- Job: one sheet of the ring that closes a servo motor's magnetic circuit round twelve wound teeth. Stack length 38 mm.
- Teeth: 4.0 wide, every 30°, ends 25.91 from the axis. They are joined only by thin bridges at the bore, so they bear little squeeze.
- Coil formers between ring and teeth: flat outer faces, 25.3 from the axis, square to each tooth.
- Outside: an aluminium housing with a 56.00 bore, fitted hot. The ring must still hold 3.81 N m at 100 °C.
- Flux: 0.115 mWb each way round from a tooth.
- Needed: 2,280,000 a year.

The ring has to touch every tooth, clear every coil former and stay tight in a housing that grows faster than steel. Its outside is 56.08. Of that 0.08 interference, aluminium's extra growth takes 0.044 at 100 °C, and the rest holds the torque.

Inside are twelve flats, 25.4 from the axis, which clear the formers by 0.1 and follow their shape. A round bore would waste iron there. Each flat has a seat 0.5 deep and 4.04 wide that locates a tooth's end. Its floor at 25.9 presses the tooth by 0.01, no more, since the housing's squeeze comes on top.

The ring is thinnest where two flats meet, about 1.76 mm. There 0.115 mWb over 1.76 x 38 mm² gives 1.7 T, high but bearable. I stamp it from 0.5 mm M400-50A with bonding varnish, inside and outside in one stroke, so that both run true.

The part in build123d (millimetres):

```python
"""Yoke lamination."""

from math import cos, hypot, radians, sin
from build123d import *

SLOTS = 12
SHEET_T = 0.5
HALF_PITCH = 180 / SLOTS
STATOR_D = 56
SHRINK_FIT = 0.08
TOOTH_W = 4
YOKE_FACE = 25.4
PUNCH_R = 0.25
TOOTH_SEAT = 0.5
TOOTH_PLAY = 0.04


def turned(point, angle):
    x, y = point
    return x * cos(radians(angle)) - y * sin(radians(angle)), x * sin(radians(angle)) + y * cos(radians(angle))


def figure(corners, plane=Plane.XY):
    """A closed outline through corners (x, y) or (x, y, radius)."""
    with BuildSketch(plane) as outline:
        Polygon(*[c[:2] for c in corners], align=None)
        for radius in sorted({c[2] for c in corners if len(c) == 3}):
            spots = [c for c in corners if c[2:] == (radius,)]
            fillet([v for v in outline.vertices() if any(hypot(v.X - c[0], v.Y - c[1]) < 1e-6 for c in spots)], radius)
    face = outline.sketch.face()
    return face if face.normal_at().dot(plane.z_dir) > 0 else -face


def repeated(corners, count):
    """The corners of one sector, repeated round the axis."""
    return [(*turned(c[:2], k * 360 / count), *c[2:]) for k in range(count) for c in corners]


def beside_slot(corners):
    """Corners in the frame of the tooth before the slot that lies along +x."""
    return [(*turned(c[:2], -HALF_PITCH), *c[2:]) for c in corners]


def about_slot(corners):
    """Those corners, and their mirror images beyond the slot's middle."""
    return corners + [(c[0], -c[1], *c[2:]) for c in reversed(corners)]


def yoke_corners():
    """The yoke's inside: twelve flats, each with a seat for a tooth's end."""
    half = (TOOTH_W + TOOTH_PLAY) / 2
    side = beside_slot([(YOKE_FACE + TOOTH_SEAT, half, PUNCH_R), (YOKE_FACE, half)])
    corners = about_slot(side)
    return repeated([*corners[:2], (YOKE_FACE / cos(radians(HALF_PITCH)), 0, 2 * PUNCH_R), *corners[2:]], SLOTS)


with BuildPart() as lamination:
    with BuildSketch():
        Circle((STATOR_D + SHRINK_FIT) / 2)
        add(figure(yoke_corners()), mode=Mode.SUBTRACT)
    extrude(amount=SHEET_T)

result = lamination.part
```
